Design the foot of a table-top pasta machine that is clamped down and cranked by hand. Four are fitted to each machine, so 200,000 are needed a year.

- It fixes by hand, without tools or glue, in a 5 mm round hole in a 3 mm steel plate.
- The plate's underside must stand 5 mm above the table.
- Above the plate there is 3.2 mm of free height.
- The plate's end is 22 mm wide, with the hole on its centre line and 11 mm from its end.
- The clamp presses each foot of one pair down with 250 N.
- It must grip a smooth or floury table top without marking it, and bear oil and wiping.

Rubber grips and does not scratch, and NBR also bears kitchen oil. The foot is a 22 mm square pad, 5 mm high, which covers the plate's end.

Four grooves each way, 1.2 mm wide and 0.5 mm deep, give flour somewhere to go. They leave about 290 mm² in contact, so 250 N presses with roughly 0.9 MPa.

The fixing is moulded on. A 5 mm neck, 3 mm long, fills the hole, and a 6.2 mm head grips 0.6 mm over its edge all round. The head tapers to 3.4 mm so that it finds the hole and squeezes through under thumb pressure. It stands 2.6 mm above the plate, 0.6 mm short of what lies over it.

The foot is compression-moulded from a weighed slug, with two slides to form the neck.

The model, in CadQuery:

```python
"""Foot."""

import cadquery as cq

FOOT = 22
FOOT_H = 5
FOOT_STUD, FOOTPLATE_T = 5, 3  # the footplate bears the table clamp's 500 N

neck = FOOT_H + FOOTPLATE_T

foot = (
    cq.Workplane("XY")
    .box(FOOT, FOOT, FOOT_H, centered=(True, True, False))
    .edges("|Z")
    .fillet(3)
)

# tread
foot = foot.cut(cq.Workplane("XY").rarray(4.4, 1, 4, 1).box(1.2, FOOT, 1))
foot = foot.cut(cq.Workplane("XY").rarray(1, 4.4, 1, 4).box(FOOT, 1.2, 1))

# stud
stud = (
    cq.Workplane("XZ")
    .polyline([
        (0, FOOT_H),
        (FOOT_STUD / 2, FOOT_H),
        (FOOT_STUD / 2, neck),
        (FOOT_STUD / 2 + 0.6, neck),
        (FOOT_STUD / 2 + 0.6, neck + 0.6),
        (FOOT_STUD / 2 - 0.8, neck + 2.6),
        (0, neck + 2.6),
    ])
    .close()
    .revolve(360, (0, 0, 0), (0, 1, 0))
)

result = foot.union(stud)
```
